- Final gear of a small robot's wheel drive. It turns the wheel shaft.
- Mates with a hardened 12-tooth pinion: module 0.5, 20°, shifted out by 0.4, teeth 6.3 mm long, centre distance 12 mm, ratio 3:1.
- Shaft seat: 5.015 mm diameter with one flat, 4.2 mm across from flat to back. The flat is held to ±0.01 mm.
- A shoulder and a retaining clip on the shaft leave 5.1 mm along the axis.
- Fixed pillars of 2.5 mm radius stand 13 mm from the axis, and a fixed boss of up to 2.7 mm radius stands 12.56 mm from it.
- Must bear 0.98 N·m when someone forces the wheel; turns at up to 367 rpm, greased.
- 8,000 a year.

Thirty-six teeth give the ratio. Shifted in by 0.4, they end at 18.6 mm diameter, 1.2 mm clear of the pillars and 0.56 mm clear of the boss.

The D-shaped bore decides the process. Sintering forms it and the teeth in one pressing, where a cut gear would need broaching.

The gear is 5 mm wide, which leaves 0.1 mm to the clip. The tooth force is 0.98/0.009 = 109 N, about 165 MPa in one tooth loaded at its tip. The roots are fully rounded by the die.

The flat carries the torque. Half of it bears, 1.39 mm wide, so the force is 0.98 N·m / 0.92 mm = 1,060 N, or about 150 MPa on average. Sharp corners beside the flat would start cracks, so each has a round relief of 0.4 mm radius. The 5 mm bore is 0.015 mm smaller than the seat, a light press that stops the gear rocking.

The part in CadQuery (millimetres):

```python
"""Output gear."""

import math
import cadquery as cq

SEAT_D = 5
SEAT_OVER_FLAT = 4.2
SEAT_RELIEF_R = 0.4
MODULE, BACKLASH = 0.5, 0.04
SHIFT = 0.4
OUTPUT_TEETH = 36
OUTPUT_W = 5


def polar(radius, angle):
    return radius * math.cos(math.radians(angle)), radius * math.sin(math.radians(angle))


def slope(angle):
    return math.tan(math.radians(angle))


def gear_outline(teeth, shift):
    """Involute teeth of 20 degrees, one centred on +x, with the round roots of sintered teeth."""
    pitch_r = MODULE * teeth / 2
    base, tip, root = pitch_r * math.cos(math.radians(20)), pitch_r + MODULE * (1 + shift), pitch_r - MODULE * (1.25 - shift)
    involute = lambda r: math.tan(math.acos(base / r)) - math.acos(base / r)
    thickness = MODULE * (math.pi / 2 + 2 * shift * slope(20)) - BACKLASH
    half = lambda r: math.degrees(thickness / (2 * pitch_r) + involute(pitch_r) - involute(max(r, base)))
    middle, step = (base + tip) / 2, 360 / teeth
    outline = cq.Workplane("XY").moveTo(*polar(base, -half(base)))
    for a in (k * step for k in range(teeth)):
        outline = (
            outline.threePointArc(polar(middle, a - half(middle)), polar(tip, a - half(tip)))
            .lineTo(*polar(tip, a + half(tip)))
            .threePointArc(polar(middle, a + half(middle)), polar(base, a + half(base)))
            .threePointArc(polar(root, a + step / 2), polar(base, a + step - half(base)))
        )
    return outline.close()


def d_bore(depth):
    """The output gear's bore, with its flat toward +y and a round relief in both corners."""
    flat = SEAT_OVER_FLAT - SEAT_D / 2
    corner = math.sqrt((SEAT_D / 2) ** 2 - flat**2)
    bore = cq.Workplane("XY").circle(SEAT_D / 2).extrude(depth)
    above_flat = cq.Workplane("XY").center(0, SEAT_OVER_FLAT).rect(SEAT_D, SEAT_D).extrude(depth)
    reliefs = (
        cq.Workplane("XY")
        .pushPoints([(way * (corner - SEAT_RELIEF_R / 4), flat - SEAT_RELIEF_R / 2) for way in (-1, 1)])
        .circle(SEAT_RELIEF_R)
        .extrude(depth)
    )
    return bore.cut(above_flat).union(reliefs)


gear = gear_outline(OUTPUT_TEETH, -SHIFT).extrude(OUTPUT_W).cut(d_bore(OUTPUT_W))

result = gear
```
